We need the lid that closes a mini servo from below, over its motor and circuit board. Datum: centre of its upper rim, x towards the lead, z up.

- Metal case above, 35.8 × 14.8 mm, underside at z = 0. Its openings can locate the lid: one 6.8 wide ending at x = −16.8, and a bay with corners at (14.2, ±5.9); all radii 1.8.
- Motor: 12 diameter at x = −9, down to z = −2.3.
- Board: 12.7 wide from x = −2.1 to 12.2, then 7.8 wide to x = 14; underside at z = −0.5, to be pressed up by a foam pad 3 mm thick when free.
- Lead: leaves at x = 18 on z = −1.4 in a soft boot. The boot's neck is 5.1 wide and 3.0 high, with a key 7 wide from x = 15.45 to 16.95; the lowest 0.7 of the key is only 5.8 wide.
- Four 1.6 mm screws enter from below at (±16, ±5.5), heads 3.2 × 0.6, each with a sealing ring of 1.5 bore and 0.5 cord.
- The servo passes a 36.5 × 15.5 cut-out. Rain; the seam to the metal case takes a film of non-setting sealant. 50,000 a year.

The motor sets the depth. A 0.9 mm floor 0.3 below the can makes the lid 3.5 mm high, and leaves 2.1 mm under the board, which squeezes the 3 mm pad.

It is a plain moulding in PA6-GF30, with every feature open up or down, so it needs no slides. Posts round the screws run up to the rim and carry the clamping force straight into the metal case. The corners are relieved by 0.7 mm, so the 0.6 heads don't stand below the floor. Above each head a 2.4 mm gland leaves 0.4 mm beside the screw for the 0.5 cord.

Tongues 0.8 high enter the case's openings with 0.05 mm play. The end wall has a notch 4.7 wide, flared at its mouth. It is 0.4 narrower than the boot's neck, so closing the lid grips and seals the lead.

CAD program (CadQuery, mm):

```python
"""Bottom cover. Its origin lies in the middle of the underside, z up; the rim, which is the brief's z = 0, lies at z = 3.5."""

import math
import cadquery as cq

LENGTH, WIDTH, CORNER_R = 36, 15, 1
BAND_Z0 = 3.5
EDGE_R = 0.25
DRAFT, INNER_DRAFT = 1, 0.5
WALL, FIT = 1, 0.05  # wall of the mouldings, and play a side at their registers
SCREW_X, SCREW_Y, SCREW_HOLE = 16, 5.5, 1.9
POST_R = 1.75
SCREWS = [(i * SCREW_X, j * SCREW_Y) for i in (1, -1) for j in (1, -1)]
# gears: module, teeth
MOTOR_PINION, FIRST_WHEEL = (0.3, 8), (0.3, 36)
THIRD_PINION, OUTPUT_WHEEL = (0.4, 13), (0.4, 31)


def centres(pinion, wheel):
    return pinion[0] * (pinion[1] + wheel[1]) / 2


OUTPUT_X = 6.4
MIDDLE_X = OUTPUT_X - centres(THIRD_PINION, OUTPUT_WHEEL)  # a gear pin between output shaft and motor; here it only serves to place the motor
MOTOR_X = MIDDLE_X - centres(MOTOR_PINION, FIRST_WHEEL)
LEAD_IN = 0.15
GLAND_D = 2.4
GLAND_H = 0.6
LIP_T = 0.85
TONGUE_H = 0.8
CRADLE_D = 12.2
BAY_X, BAY_Y, NICHE_X, NICHE_Y, BAY_R = 14.2, 5.9, 16.8, 3.4, 1.8
NOTCH_R, NOTCH_H = 1.8, 0.7
BASE_T = 0.9
BOOT_NECK = 4.7
NECK_LEAD = 0.4
UP = (True, True, False)


def level(z, way=1):
    """The level workplane at z, looking up or (way -1) down."""
    return cq.Workplane(cq.Plane(origin=(0, 0, z), xDir=(1, 0, 0), normal=(0, 0, way)))


def rounded(length, width, radius):
    return cq.Sketch().rect(length, width).vertices().fillet(radius)


def drafted(outline, z, to, angle):
    """A prism of that outline from z to another level, its sides leaning in by the angle."""
    return level(z, math.copysign(1, to - z)).placeSketch(outline).extrude(abs(to - z), taper=angle)


def case_outline(inset=0.0, radius=CORNER_R):
    return rounded(LENGTH - 2 * inset, WIDTH - 2 * inset, radius)


def pocket(z, to, wall=WALL):
    """The drafted inside of a moulding, between its four screw posts, from its mouth at z to its floor."""
    lean = abs(to - z) * math.tan(math.radians(INNER_DRAFT))
    room = drafted(case_outline(wall, EDGE_R / 2), z, to, INNER_DRAFT)
    for x, y in SCREWS:
        post = cq.Solid.makeCone(
            POST_R, POST_R + lean, abs(to - z), cq.Vector(x, y, z), cq.Vector(0, 0, to - z)
        )
        room = room.cut(cq.Workplane(obj=post))
    return room


def tongues():
    """The lid's tongues, which enter the metal case: its 6.8 wide opening (the niche) and the corners of its bay."""
    niche = (
        level(BAND_Z0)
        .center(BAY_R - NICHE_X, 0)
        .slot2D(2 * (NICHE_Y - FIT), 2 * (BAY_R - FIT), 90)
        .extrude(TONGUE_H)
    )
    inside = (
        level(BAND_Z0)
        .center(BAY_R - NICHE_X, 0)
        .slot2D(2 * (NICHE_Y - FIT - LIP_T), 2 * (BAY_R - FIT - LIP_T), 90)
        .extrude(TONGUE_H)
    )
    corners = (
        level(BAND_Z0)
        .pushPoints([(BAY_X - BAY_R, side * (BAY_Y - BAY_R)) for side in (1, -1)])
        .circle(BAY_R - FIT)
        .extrude(TONGUE_H)
    )
    return (
        niche.cut(inside)
        .union(corners)
        .cut(level(BAND_Z0).box(2 * (BAY_X - BAY_R), WIDTH, TONGUE_H, centered=UP))
        .cut(level(BAND_Z0).box(2 * (NICHE_X - BAY_R), 2 * (BAY_Y - BAY_R), TONGUE_H, centered=UP))
    )


def boot_notch():
    """The notch in the bottom cover's end wall, flared at its mouth."""
    half = [(BOOT_NECK / 2, BASE_T), (BOOT_NECK / 2, BAND_Z0 - 2 * NECK_LEAD), (BOOT_NECK / 2 + NECK_LEAD, BAND_Z0)]
    return (
        cq.Workplane("YZ")
        .workplane(offset=LENGTH / 2)
        .polyline(half + [(-y, z) for y, z in reversed(half)])
        .close()
        .extrude(WALL + 0.1, both=True)
    )


base = drafted(case_outline(), BAND_Z0, 0, DRAFT).faces("<Z").edges().fillet(EDGE_R)
base = base.cut(pocket(BAND_Z0, BASE_T))

# corners relieved for the screw heads, and backed inside
backing = (
    level(BASE_T)
    .pushPoints(SCREWS)
    .circle(NOTCH_R + 0.75)
    .extrude(NOTCH_H)
    .intersect(level(BASE_T).box(LENGTH - WALL, WIDTH - WALL, NOTCH_H, centered=UP))
)
base = base.union(backing)
notch = drafted(rounded(4 * NOTCH_R + 0.4, 4 * NOTCH_R + 0.4, NOTCH_R + 0.2), 0, NOTCH_H, 15)
for x, y in SCREWS:
    base = base.cut(notch.translate((x + math.copysign(NOTCH_R, x), y + math.copysign(NOTCH_R, y), 0)))

# tongues that locate it on the metal case, on their feet
FOOT_H = BAND_Z0 - BASE_T
bay_feet = (
    level(BASE_T)
    .center(BAY_X - BAY_R, 0)
    .box(SCREW_X - POST_R + 0.8 - BAY_X + BAY_R, 2 * BAY_Y - FIT, FOOT_H, centered=(False, True, False))
    .cut(level(BASE_T).box(LENGTH, 2 * (BAY_Y - BAY_R), FOOT_H, centered=UP))
)
niche_foot = (
    level(BASE_T)
    .center(WALL / 2 - LENGTH / 2, 0)
    .box(LENGTH / 2 - WALL / 2 - NICHE_X + BAY_R, 2 * SCREW_Y, FOOT_H, centered=(False, True, False))
    .cut(level(BASE_T).center(MOTOR_X, 0).circle(CRADLE_D / 2 + LEAD_IN).extrude(FOOT_H))
)
base = base.union(bay_feet).union(niche_foot).union(tongues())
base = base.faces(">Z").edges().chamfer(EDGE_R)

# notch of the boot, screw holes with the glands of their rings
base = base.cut(boot_notch())
base = base.cut(level(NOTCH_H).pushPoints(SCREWS).circle(SCREW_HOLE / 2).extrude(BAND_Z0))
base = base.cut(level(NOTCH_H).pushPoints(SCREWS).circle(GLAND_D / 2).extrude(GLAND_H))

result = base
```
